- Carries a drone's autopilot on soft dampers, so that its gyroscopes don't feel the rotors.
- Measured from the tray's centre.
- Below: four gel bobbins, 10 mm across, 0.5 N/mm each, with M3 threads at (±27, ±47).
- Above: the autopilot, 44 x 94 mm and 75 g, with two M3 threads in its underside, at (−15, −30) and (15, 30).
- Shake to keep out: 61 Hz in hover.
- Neighbouring units leave 110 x 120 mm.
- Sits inside a vented frame; 100 a year.

The dampers only work if the mass on them bounces well below 61 Hz. Tray, autopilot and screws come to about 0.1 kg on 4 x 0.5 = 2 N/mm, which gives √(2,000 / 0.1) / 2π = 22 Hz.

The tray is routed from 2 mm phenolic laminate, which insulates and is flat and stiff over this short span. At 70 x 110 mm it reaches just past the bobbins. The damper screws stand 5 mm outside the autopilot's case, so their heads clear it by 2 mm and a driver reaches them from above with the autopilot in place.

All six screw holes are 3.4 mm. A 24 x 40 mm window in the middle saves about 3 g.

The model, in CadQuery:

```python
"""Autopilot tray."""

import cadquery as cq

CLEAR = {3: 3.4}  # clearance holes
PANEL_T = 2
PILOT_TRAY = (70, 110)
DAMPERS = [(sx * 27, sy * 47) for sx in (1, -1) for sy in (1, -1)]
AUTOPILOT_SCREWS = [(-15, -30), (15, 30)]


window = cq.Workplane("XY").rect(24, 40).extrude(PANEL_T).edges("|Z").fillet(6)

tray = (
    cq.Workplane("XY")
    .rect(*PILOT_TRAY)
    .extrude(PANEL_T)
    .edges("|Z")
    .fillet(8)
    .cut(window)
    .pushPoints(DAMPERS + AUTOPILOT_SCREWS)
    .circle(CLEAR[3] / 2)
    .cutThruAll()
)

result = tray
```
